Trim for a reception robot's hip. The front shell ends in a flap between two leg openings, and its thin cut edge looks unfinished. This part gives the edge a visible thickness.
- Skin: sections are rounded, close to a superellipse of power 3. Half width and depth to the front are 192 and 127 mm at height 642, 197 and 131 at 740, 195 and 130 at 812.
- Flap, seen from the front: lower edge at height 642, about 70 mm to each side of the middle. The openings' edges climb from there through (124, 745) toward (160, 792), with corners rounded to 14 mm.
- It must follow both the edge and the skin, and go on straight from the front. The shell may not be drilled for it.
- No load but cleaning cloths; indoors.
- White like the shell; 100 a year.

The band has to bend with the flap's outline and with the skin at the same time. Flat strip would not lie down on that, so it is sintered in PA12, sanded and painted white.

It is 12 mm wide and stands 3 mm proud, which doubles the apparent thickness of a 3 mm shell. The back is the skin's own surface set off by 0.1 mm for the adhesive. The outer edge runs along the openings and, at the bottom, 1 mm above the flap's lower edge.

The band ends 135 mm to each side of the middle. Up to there the skin still faces mostly forward, so the one-piece trim can be pressed on from the front without being sprung open.

CAD program (build123d, mm):

```python
"""Hip border. The raised edge of the flap."""

import math
from bisect import bisect
from functools import cache
from itertools import accumulate
from typing import NamedTuple
from build123d import *

class Form(NamedTuple):
    """A sculpted body. Rows: height, half width, front y, back y, y of the widest line,
    fullness (2 an ellipse, 5 nearly square), depth of the crease down the front and, if it tapers, by how much the back is narrower."""
    rows: tuple
    points: int = 24  # round each section
    sections: int = 12
    crease: float = 1  # half width of the crease
    draft: float = 0  # degrees by which the sides lean in from the widest line


HIP = Form(((642, 192, -127, 125, 0, 3, 0), (740, 197, -131, 129, 0, 3, 0), (812, 195, -130, 127, 0, 2.9, 0),
            (870, 176, -122, 112, 0, 2.8, 0), (920, 156, -111, 93, 0, 2.8, 0), (946, 147, -106, 84, 0, 2.8, 0)), 32, 12, draft=3)
LEFT = 1
RIGHT = -1
FAR = 2000


def outline(form, row):
    """Points round one section, anticlockwise from the middle of the back."""
    z, half, front, back, widest, fullness, crease, *taper = row
    steps, quarters = form.points // 4, []
    for depth, narrower in ((back - widest, sum(taper)), (front - widest, 0)):
        fine, lean = [], narrower + math.tan(math.radians(form.draft)) * abs(depth)
        for k in range(201):
            across, along = (abs(f(k * math.pi / 400)) ** (2 / fullness) for f in (math.sin, math.cos))
            fine.append(Vector((half - lean * along) * across, widest + depth * along, z))
        run = [0, *accumulate((b - a).length for a, b in zip(fine, fine[1:]))]
        spots = [(bisect(run, s := run[-1] * k / steps) - 1, s) for k in range(steps)]
        quarters.append([fine[i] + (fine[i + 1] - fine[i]) * ((s - run[i]) / (run[i + 1] - run[i])) for i, s in spots] + [fine[-1]])
    creased = [p + Vector(0, crease * math.exp(-(p.X / form.crease) ** 2), 0) for p in quarters[1]]
    side = quarters[0] + creased[-2::-1]
    return [Vector(-p.X, p.Y, z) for p in side] + side[-2:0:-1]


def faired(form):
    """The form's rows at gentle steps, on curves that pass through the given ones and never overshoot them."""
    rows = form.rows
    steps = [math.hypot(b[0] - a[0], max(abs(v - u) for u, v in zip(a[1:4], b[1:4]))) ** 0.6 for a, b in zip(rows, rows[1:])]
    rates = [[(v - u) / h for u, v in zip(a, b)] for a, b, h in zip(rows, rows[1:], steps)]
    slopes = [rates[0], *([2 * p * q / (p + q) if p * q > 0 else 0 for p, q in zip(a, b)] for a, b in zip(rates, rates[1:])), rates[-1]]
    run, out = [0, *accumulate(steps)], []
    for i in range(form.sections - 1):
        k = bisect(run, s := i * run[-1] / (form.sections - 1)) - 1
        t, h = (s - run[k]) / steps[k], steps[k]
        out.append([(1 + 2 * t) * (1 - t) ** 2 * a + t * (1 - t) ** 2 * h * p + t * t * (3 - 2 * t) * b + t * t * (t - 1) * h * q
                    for a, b, p, q in zip(rows[k], rows[k + 1], slopes[k], slopes[k + 1])])
    return [*out, rows[-1]]


@cache
def body(form, inset=0.0, floor=None, roof=None):
    """The form as a solid, or the room that lies inset within it. floor and roof move its ends in, or out if negative;
    a room runs past both ends if they are left out."""
    grid = [outline(form, row) for row in faired(form)]
    ends = {0: form.rows[0][0] + (-bool(inset) if floor is None else floor),
            len(grid) - 1: form.rows[-1][0] - (-bool(inset) if roof is None else roof)}
    wires = []
    for i, ring in enumerate(grid):
        points = []
        for k, point in enumerate(ring):
            rise = grid[min(i + 1, len(grid) - 1)][k] - grid[max(i - 1, 0)][k]
            point = point - (ring[(k + 1) % len(ring)] - ring[k - 1]).cross(rise).normalized() * inset
            points.append(point + rise * ((ends[i] - point.Z) / rise.Z) if i in ends else point)
        wires.append(Wire([Edge.make_spline(points, periodic=True, parameters=list(range(len(points) + 1)))]))
    return Solid.make_loft(wires)


GLUE_LINE = 0.1


def cut(*tools):
    add(list(tools), mode=Mode.SUBTRACT)


def keep(tool):
    add(tool, mode=Mode.INTERSECT)


def span(size):
    return sorted(size) if isinstance(size, (tuple, list)) else (-size / 2, size / 2)


def block(x=FAR, y=FAR, z=2 * FAR):
    """A block; each size is a centred width or a pair of limits."""
    (x0, x1), (y0, y1), (z0, z1) = span(x), span(y), span(z)
    return Solid.make_box(x1 - x0, y1 - y0, z1 - z0, Plane((x0, y0, z0)))


def prism(sketch, plane, size):
    """A flat sketch set on a plane and extruded between two offsets."""
    low, high = span(size)
    return Compound([Solid.extrude(plane.offset(low) * face, plane.z_dir * (high - low)) for face in sketch.faces()])


def rounded_polygon(points, radius):
    with BuildSketch(mode=Mode.PRIVATE) as sketch:
        Polygon(*points, align=None)
        fillet(sketch.vertices(), radius)
    return sketch.sketch


HIP_EDGE = [(31, 570), (124, 745), (160, 792), (260, 848)]
HIP_BORDER_W, HIP_BORDER_H, HIP_BORDER_SPAN = 12, 3, 270


def leg_opening(side):
    """What is cut from the hip for one thigh, seen from the front."""
    points = [(side * x, z) for x, z in [(HIP_EDGE[-1][0], HIP_EDGE[0][1]), *HIP_EDGE[::-1]]]
    return rounded_polygon(points[::side], 14)


with BuildSketch(mode=Mode.PRIVATE) as band:
    with Locations((0, HIP.rows[0][0] + 1)):
        Rectangle(2 * HIP.rows[1][1], 300, align=(Align.CENTER, Align.MIN))
    add([leg_opening(side) for side in (LEFT, RIGHT)], mode=Mode.SUBTRACT)
    offset(amount=-HIP_BORDER_W, mode=Mode.SUBTRACT)
with BuildPart() as border:
    add(prism(band.sketch, Plane.XZ, (0, 200)))
    keep(block(HIP_BORDER_SPAN, z=(0, HIP_EDGE[-1][1])))
    keep(body(HIP, -HIP_BORDER_H))
    cut(body(HIP, -GLUE_LINE))

result = border.part
```
